Until a servo motor is wired up, its two cable connectors must be protected from dirt and knocks in transport and storage. Each connector is a metal shell 25.4 mm across that stands 11.5 mm out from a 31 mm square plate. Three bayonet studs, 2 mm thick, stand 0.9 mm proud of the shell, 3 mm behind its front edge. The second connector is 36 mm away, centre to centre, and carries the same protection. The part goes on and comes off by hand without tools, must not fall off when the motor is shaken in its box, and is usually thrown away afterwards. 20,000 are needed a year.

A soft cap that grips by its own stretch needs no thread and no catch. I mould it in TPE, which gives over the studs and springs back.

The bore is 24.8 mm, 2.4 % under the shell, and opens by 2 mm in diameter at the mouth so that the cap starts easily. It slides about 9 mm onto the shell and so passes the studs, which help to hold it. The mouth stays 2.6 mm short of the plate and leaves an edge for the fingers.

The wall is 2.9 mm, thick enough to take a knock for the shell's rim. That makes the outside 30.6 mm and leaves 5.4 mm between neighbouring caps. The closed end is a shallow cone with a 5 mm edge radius.

The sides taper by 1° and nothing is undercut, so a plain two-plate mould that parts at the mouth is enough.

The model, in OpenSCAD:

```openscad
// Dust cap.

$fn = 96;

LEAD_IN = 0.5;
CAP_D = 30.6;
CAP_L = 17;
CAP_WALL = 2.9;
CAP_R = 5;
CAP_CONE = 14;
PIP_D = 3;  // the point on each cap
PIP_H = 0.6;

// How far a face with that draft moves over that height.
function lean(height, angle) = height * tan(angle);

function reverse(list) = [for (i = [len(list) - 1 : -1 : 0]) list[i]];

// The arc that rounds corner p, on the way from a to b.
function fillet(a, p, b, radius) =
    let (
        way_in = [p[0] - a[0], p[1] - a[1]],
        way_out = [b[0] - p[0], b[1] - p[1]],
        u = way_in / norm(way_in),
        turn = atan2(way_in[0] * way_out[1] - way_in[1] * way_out[0], way_in * way_out),
        side = sign(turn) * radius,
        centre = [p[0], p[1]] - u * radius * tan(abs(turn) / 2) + side * [-u[1], u[0]],
        start = atan2(u[1], u[0]) - 90,
        steps = max(4, ceil(abs(turn) * $fn / 360))
    )
    [for (i = [0 : steps])
        let (angle = start + turn * i / steps)
        centre + side * [cos(angle), sin(angle)]];

// A half section for a revolve about Z: corners [r, z], or [r, z, fillet radius].
module section(points) {
    n = len(points);
    polygon([
        for (i = [0 : n - 1])
            let (p = points[i])
            each len(p) > 2
                ? fillet(points[(i + n - 1) % n], p, points[(i + 1) % n], p[2])
                : [p]
    ]);
}

function cap_profile(inset) =
    let (
        r = CAP_D / 2 - inset,
        length = CAP_L - inset,
        shoulder = length - lean(r, CAP_CONE),
        top = length - lean(2.5, CAP_CONE) + 0.3
    )
    [[r, 0], [r - lean(shoulder, 1), shoulder, CAP_R - inset], [2.5, top, 8], [0, top]];

// It grips the receptacle's shell 2.4 % under size, behind a lead-in.
function cap_inside() =
    let (profile = cap_profile(CAP_WALL), r = profile[0][0])
    [[r + 2 * LEAD_IN, 0], [r, 3 * LEAD_IN], profile[1], profile[2], profile[3]];

module cap() {
    root = CAP_L - lean(PIP_D / 2, CAP_CONE);
    outside = cap_profile(0);
    rotate_extrude()
        section(concat(
            [
                outside[0],
                outside[1],
                [PIP_D / 2, root, 2],
                [PIP_D / 4, root + PIP_H, 1],
                [0, root + PIP_H]
            ],
            reverse(cap_inside())
        ));
}

cap();
```
